- Intermediate shaft of the gearing that rolls a robot's forearm; greased, in a closed chamber.
- All positions in mm from the shaft's rear end.
- Bearings 10 × 22 × 6 at 0 to 6 and 45 to 51.
- A wheel of 136 teeth, module 0.6, drives it. Its hub has a 10 mm bore and lies at 6 to 24.
- It drives a gear of 119 teeth, module 1, with its face at 26 to 40 and a centre distance of 68 mm.
- Torque on that gear: 32 N m rated, 73 N m when the motor's brake stops the arm. Both directions.
- Yearly need: 800.

A centre distance of 68 mm with 119 teeth of module 1 leaves a pinion of 17 teeth. Its root is only 14.5 mm across, so I cut it on the shaft itself.

A brake stop puts 73 / 0.0595 = 1.2 kN on the teeth, about 290 MPa at the root over 14 mm of face. Case-hardened 16MnCr5 bears that and wears slowly in grease.

The teeth run from 24 to 42 mm, 2 mm past the mating gear at each end. A 13 mm collar, below the root, keeps them off the front bearing, and the hob passes over it.

Behind the teeth one ground 10 mm seat carries wheel and bearing. The wheel passes on 73 / 7 = 10.4 N m through a 3 × 3 × 12 key, which presses with about 190 MPa on its straight part.

CAD program (CadQuery, mm):

```python
"""Roll shaft. Its rear end, from which the brief measures, lies at z = -97; its front points to +z."""

import math
import cadquery as cq


class Gear:
    """Involute teeth, 20 degrees; one tooth points along +x."""

    def __init__(self, module, teeth, shift=0):
        self.module = module
        self.teeth = teeth
        self.shift = shift

    @property
    def radius(self):
        return self.module * self.teeth / 2

    @property
    def tip(self):
        return self.module * (self.teeth + 2 + 2 * self.shift)

    @property
    def backlash(self):
        """How much a finished tooth is under size; a mesh has twice this."""
        return 0.02 * self.module


class Ring:
    """A bearing, seal or washer."""

    def __init__(self, bore, outside, width):
        self.bore = bore
        self.outside = outside
        self.width = width


class Key:
    """A DIN 6885 parallel key on the +x side of its shaft; sunk is the depth of its seat, z its middle."""

    def __init__(self, shaft, width, height, length, sunk, z):
        self.shaft = shaft
        self.width = width
        self.height = height
        self.length = length
        self.sunk = sunk
        self.z = z

    @property
    def floor(self):
        return self.shaft / 2 - self.sunk

    @property
    def roof(self):
        return self.floor + self.height + 0.3


def polar(radius, angle):
    return radius * math.cos(math.radians(angle)), radius * math.sin(math.radians(angle))


TIGHT = 0.01  # k6 under a bearing
SMALL_BEARING = Ring(10, 22, 6)  # 6900
HOUSING_REAR = -42
PLATE_REAR = HOUSING_REAR - 10
CHAMBER_FLOOR = -91
ROLL_PINION = Gear(1, 17)
ROLL_PINION_FACE = (-73, -55)
ROLL_KEY = Key(SMALL_BEARING.bore, 3, 3, 12, 1.8, -82)

lead = 0.3
rear = CHAMBER_FLOOR - SMALL_BEARING.width
front = PLATE_REAR + SMALL_BEARING.width
journal = (SMALL_BEARING.bore + TIGHT) / 2
shoulder = 13 / 2
ROLL_SHAFT = [
    (0, rear),
    (journal - lead, rear),
    (journal, rear + lead),
    (journal, ROLL_PINION_FACE[0]),
    (ROLL_PINION.tip / 2, ROLL_PINION_FACE[0]),
    (ROLL_PINION.tip / 2, ROLL_PINION_FACE[1]),
    (shoulder, ROLL_PINION_FACE[1]),
    (shoulder, PLATE_REAR - lead),
    (shoulder - lead, PLATE_REAR),
    (journal, PLATE_REAR),
    (journal, front - lead),
    (journal - lead, front),
    (0, front),
]


def half_tooth(gear, radius, backlash):
    """Half the angle, in degrees, that a tooth takes at this radius."""
    pressure = math.radians(20)
    roll = math.acos(min(gear.radius * math.cos(pressure) / radius, 1))
    thick = gear.module * (math.pi / 2 + 2 * gear.shift * math.tan(pressure)) - backlash
    return math.degrees(thick / 2 / gear.radius + math.tan(pressure) - pressure - math.tan(roll) + roll)


def tooth_gaps(gear, face):
    """The ring of gaps round a spur gear."""
    root, over = gear.tip / 2 - 2.25 * gear.module, gear.tip / 2 + 0.05 * gear.module
    foot = max(root, gear.radius * math.cos(math.radians(20)))

    def spot(radius, hand, tooth):
        return polar(radius, 360 * tooth / gear.teeth + hand * half_tooth(gear, radius, gear.backlash))

    def flank(share, hand, tooth):
        return spot(foot + share * (over - foot), hand, tooth)

    gaps = (
        cq.Workplane("XY", origin=(0, 0, face[0]))
        .circle(over + 1)
        .moveTo(*spot(root, -1, 0))
    )
    for k in range(gear.teeth):
        if k > 0:
            gaps = gaps.lineTo(*spot(root, -1, k))
        gaps = (
            gaps.lineTo(*flank(0, -1, k))
            .threePointArc(flank(0.08, -1, k), flank(0.25, -1, k))
            .threePointArc(flank(0.6, -1, k), flank(1, -1, k))
            .lineTo(*flank(1, 1, k))
            .threePointArc(flank(0.6, 1, k), flank(0.25, 1, k))
            .threePointArc(flank(0.08, 1, k), flank(0, 1, k))
            .lineTo(*spot(root, 1, k))
        )
    return gaps.close().extrude(face[1] - face[0])


blank = cq.Workplane("XZ").polyline(ROLL_SHAFT).close().revolve(360, (0, 0, 0), (0, 1, 0))

keyseat = (
    cq.Workplane("YZ", origin=(ROLL_KEY.floor, 0, ROLL_KEY.z))
    .slot2D(ROLL_KEY.length, ROLL_KEY.width, 90)
    .extrude(ROLL_KEY.roof - ROLL_KEY.floor)
)

result = blank.cut(keyseat).cut(tooth_gaps(ROLL_PINION, ROLL_PINION_FACE))
```
